Main body of a small indoor robot car, 2,000 a year. Datum: centreline, 27.5 mm ahead of the castor swivel; x across, y rearward, in mm.

- Castor: four M3 screws, 30 x 23, around y 27.5.
- Gearmotors press on the underside, hung on 2.5 x 11 stems at x ±30.95 and ±52.25, y 163.5; a later pair at y 88. An M3 nut centred 2.5 below, inboard, must not turn.
- Tyres: 66 diameter, x ±56 to ±81, axle y 184.
- Encoder discs: 1.75 into the deck at x ±24, y 184 (later 67.5), read from above.
- Cell holder: M3 at y 114.4 and 129.6.
- Switch: opening 13.7 x 8.5 at y 193, panel 0.8 to 2.
- Sockets 7.4 x 5.8 pass through near y 165; two are tied below at y 157.
- Boards: small screws, varied patterns.
- Loads: 0.5 kg; 150 N forward on a rear corner, which must meet walls before the tyres.

Nearly everything here is a hole in a flat face, so I laser-cut it from acrylic sheet. A mould this size would not pay at 2,000 a year.

The wall load sets the thickness. Each tail horn is about 11.4 mm deep at its root: 150 N x 15 mm on 3 mm sheet gives 35 MPa in bending, against about 65 at break. A 6 mm radius blends the horn into the wheel bay. The tail ends at y 240, 23 mm behind the tyres.

The switch needs a thinner panel, so a rebate from below leaves 1.7 mm there only. On the same router pass, four grooves 0.3 mm deep take a flat of each upper motor nut.

Slots and edge notches are 0.4 mm longer than the stems are wide, for cutting tolerance. Cross-shaped windows admit disc and sensor. Window corners have 0.4 mm radii against cracks. Fifty-six 3 mm holes and two of 4 mm serve the boards.

CAD program (FreeCAD, mm):

```python
"""Deck."""

import FreeCAD as App
import Part
from FreeCAD import Vector

AXLE_Y = 184  # wheel axle, from the nose
SWIVEL_Y = 27.5  # castor swivel, from the nose
SHEET = 3
DECK_HALF = 53.5
NOSE = [(0, 0), (26.5, 0), (50.5, 28), (DECK_HALF, 39)]
NOSE_R = 3
FIN_ROOT = [(DECK_HALF, 105), (55.3, 109.3), (59.5, 111)]  # three points of each arc
FIN_FRONT = [FIN_ROOT[-1], (67.5, 110), (75, 107.6)]
FIN_TIP = [FIN_FRONT[-1], (76.8, 108), (77.7, 110)]
FIN_BACK = [FIN_TIP[-1], (74.2, 132), (64, 142)]
FIN_HEEL = [FIN_BACK[-1], (59, 144.7), (DECK_HALF, 147)]
WHEEL_BAY = [(DECK_HALF, 164), (50, 191), (DECK_HALF, 217.5)]
HORN_R = 6  # blends each tail horn into its wheel bay
TAIL_TIP = [(72.5, 232), (73.3, 237.7), (67, 239)]
TAIL = [TAIL_TIP[-1], (47.5, 227.5), (0, 217)]
HOLE = 3  # for the buyer's boards and sensors
NOSE_HOLES = [(0, 3.5), (19, 3.5), (24.5, 8), (30.5, 14.5), (39.5, 26), (45.5, 35), (9, 8), (24.5, 22.5), (33.5, 31.5)]
WAIST_HOLES = [(45.5, 49.5), (47, 56.5), (33.5, 49.5), (41, 62.5), (24.5, 53.5), (0, 69.5), (10.5, 76), (20.5, 81), (0, 82)]
FIN_HOLES = [(44.5, 113), (43.5, 137), (67.5, 122)]
TAIL_HOLES = [(8, 176.5), (16, 195), (23, 204.5), (45.5, 209.5), (0, 212), (12, 210), (25, 212), (37, 215.5), (47.5, 221.5)]
WIDE_HOLE, WIDE_HOLE_AT = 4, (14.5, 50)
M3_CLEAR = 3.4
NOSE_SLOT, NOSE_SLOT_Y = (16, 5), 61
FIN_WINDOW, FIN_WINDOW_AT = (19, 11.5), (49.5, 126)
SPARE_AXLE_Y = 67.5  # the deck is also cut for a front pair of motors
CROSS_X, CROSS_LONG, CROSS_WIDE, CROSS_ARM = 24.3, 19, 17.5, 6  # window for an encoder disc and its fork sensor
WINDOW_R = 0.4  # keeps cracks from starting in the corners
SLOT_PLAY = 0.4  # outlasts the cut (0.1 on each piece) and the sheet's thickness (8%)
NUT_GROOVE, NUT_GROOVE_DEPTH = (8.5, 4), 0.3  # in the underside: a flat of the upper motor nut slides in it and cannot turn
SWITCH_REBATE, SWITCH_REBATE_R, SWITCH_PANEL = (18, 7), 2.5, 1.7  # in the underside: the switch's catches take 0.8 to 2 of sheet
LEAD_SLOT, LEAD_SLOT_Y = (12, 7), 165.5  # passes the supply leads with their sockets on
TIE_SLOT, TIE_Y = (3, 3.5), 157  # for the tie that holds the sockets under the deck
TAB_T = 2.5
TAB_STEM_W = 11
CASE_T = 18.8
MOUNT_X = 20.5
FLANGE_PITCH = (30, 23)
HOLDER_Y = 122
CELLS = 4
CELL_PITCH = 15.2
SWITCH_Y = 193
SWITCH_CUT = (13.5, 8.5)
SWITCH_CUT_EXTRA = 0.2  # its maker asks for a longer cut-out in panels over 1.5 thick
SOCKET = (7.4, 5.8, 14)
TAB_Y = AXLE_Y - MOUNT_X
GEARBOX_X = DECK_HALF - TAB_T - CASE_T / 2  # its mid-plane; the outer tab lies flush with the deck's edge
INNER_TAB_X, OUTER_TAB_X = GEARBOX_X - (CASE_T + TAB_T) / 2, GEARBOX_X + (CASE_T + TAB_T) / 2
CELL_YS = [(k - (CELLS - 1) / 2) * CELL_PITCH for k in range(CELLS)]
HOLDER_SCREW_YS = CELL_YS[1:3]
TAB_YS = (SPARE_AXLE_Y + MOUNT_X, TAB_Y)
NUT_GROOVE_X = INNER_TAB_X - (TAB_T + SLOT_PLAY) / 2  # it starts at the wall of the tab's slot
TIE_WEB = 2 * SOCKET[0]
CASTOR_HOLES = [(i * FLANGE_PITCH[0] / 2, SWIVEL_Y + j * FLANGE_PITCH[1] / 2) for j in (-1, 1) for i in (-1, 1)]
OVER = 1  # cutters stand out of the sheet by this much


def line(a, b):
    return Part.LineSegment(Vector(*a), Vector(*b)).toShape()


def arc(a, b, c):
    return Part.Arc(Vector(*a), Vector(*b), Vector(*c)).toShape()


def upright_edges(shape, points):
    """The sheet's upright edges at the given plan points."""
    mids = [Vector(x, y, SHEET / 2) for x, y in points]
    return [e for e in shape.Edges if any(e.CenterOfMass.distanceToPoint(m) < 0.01 for m in mids)]


def hole(x, y, diameter):
    return Part.makeCylinder(diameter / 2, SHEET + 2 * OVER, Vector(x, y, -OVER))


def window(x, y, length, width, radius=WINDOW_R, top=SHEET + OVER):
    """Cutter with rounded corners, centred on x, y, from below the sheet up to top."""
    height = top + OVER
    box = Part.makeBox(length, width, height, Vector(x - length / 2, y - width / 2, -OVER))
    corners = [e for e in box.Edges if e.BoundBox.ZLength > height / 2]
    return box.makeFillet(radius, corners)


def round_slot(x1, x2, y, width, top=SHEET + OVER):
    """Cutter with round ends centred on x1 and x2, from below the sheet up to top."""
    r = width / 2
    wire = Part.Wire([
        line((x1, y - r, -OVER), (x2, y - r, -OVER)),
        arc((x2, y - r, -OVER), (x2 + r, y, -OVER), (x2, y + r, -OVER)),
        line((x2, y + r, -OVER), (x1, y + r, -OVER)),
        arc((x1, y + r, -OVER), (x1 - r, y, -OVER), (x1, y - r, -OVER)),
    ])
    return Part.Face(wire).extrude(Vector(0, 0, top + OVER))


def mirrored(shape):
    return shape.mirror(Vector(0, 0, 0), Vector(1, 0, 0))


# right half of the deck
nose = NOSE + [FIN_ROOT[0]]
edges = [line(a, b) for a, b in zip(nose, nose[1:])]
edges += [arc(*points) for points in (FIN_ROOT, FIN_FRONT, FIN_TIP, FIN_BACK, FIN_HEEL)]
edges += [
    line(FIN_HEEL[-1], WHEEL_BAY[0]),
    arc(*WHEEL_BAY),
    line(WHEEL_BAY[-1], TAIL_TIP[0]),
    arc(*TAIL_TIP),
    arc(*TAIL),
    line(TAIL[-1], NOSE[0]),
]
half = Part.Face(Part.Wire(edges)).extrude(Vector(0, 0, SHEET))
half = half.makeFillet(NOSE_R, upright_edges(half, NOSE[1:]))
half = half.makeFillet(HORN_R, upright_edges(half, [WHEEL_BAY[-1]]))
deck = half.fuse(mirrored(half)).removeSplitter()

slot = (TAB_T + SLOT_PLAY, TAB_STEM_W + SLOT_PLAY)
cuts = [hole(x, y, HOLE) for x, y in NOSE_HOLES + WAIST_HOLES + FIN_HOLES + TAIL_HOLES]
cuts.append(hole(*WIDE_HOLE_AT, WIDE_HOLE))
cuts.append(window(*FIN_WINDOW_AT, *FIN_WINDOW))
for y in (SPARE_AXLE_Y, AXLE_Y):
    cuts.append(window(CROSS_X, y, CROSS_ARM, CROSS_LONG))
    cuts.append(window(CROSS_X, y, CROSS_WIDE, CROSS_ARM))
for y in TAB_YS:  # a closed slot and an edge notch for each motor's tabs
    cuts.append(window(INNER_TAB_X, y, *slot))
    cuts.append(window(OUTER_TAB_X + slot[0] / 2, y, 2 * slot[0], slot[1]))
cuts.append(window((TIE_WEB + TIE_SLOT[0]) / 2, TIE_Y, *TIE_SLOT))
cuts += [mirrored(c) for c in cuts if c.BoundBox.XMin > 0]  # those on the centre line stay single

cuts += [hole(x, y, M3_CLEAR) for x, y in CASTOR_HOLES + [(0, HOLDER_Y + y) for y in HOLDER_SCREW_YS]]
cuts.append(window(0, NOSE_SLOT_Y, *NOSE_SLOT))
lead_x = (LEAD_SLOT[0] - LEAD_SLOT[1]) / 2
cuts.append(round_slot(-lead_x, lead_x, LEAD_SLOT_Y, LEAD_SLOT[1]))
cuts.append(window(0, SWITCH_Y, SWITCH_CUT[0] + SWITCH_CUT_EXTRA, SWITCH_CUT[1]))
deck = deck.cut(cuts)

# a nut groove at each of the four motor places, run out into the tab's slot
grooves = [
    round_slot(NUT_GROOVE_X - NUT_GROOVE[0], NUT_GROOVE_X + SLOT_PLAY, y, NUT_GROOVE[1], NUT_GROOVE_DEPTH)
    for y in TAB_YS
]
grooves += [mirrored(g) for g in grooves]
deck = deck.cut(grooves)
deck = deck.cut(window(0, SWITCH_Y, *SWITCH_REBATE, SWITCH_REBATE_R, SHEET - SWITCH_PANEL))

result = deck
Part.show(result)
```
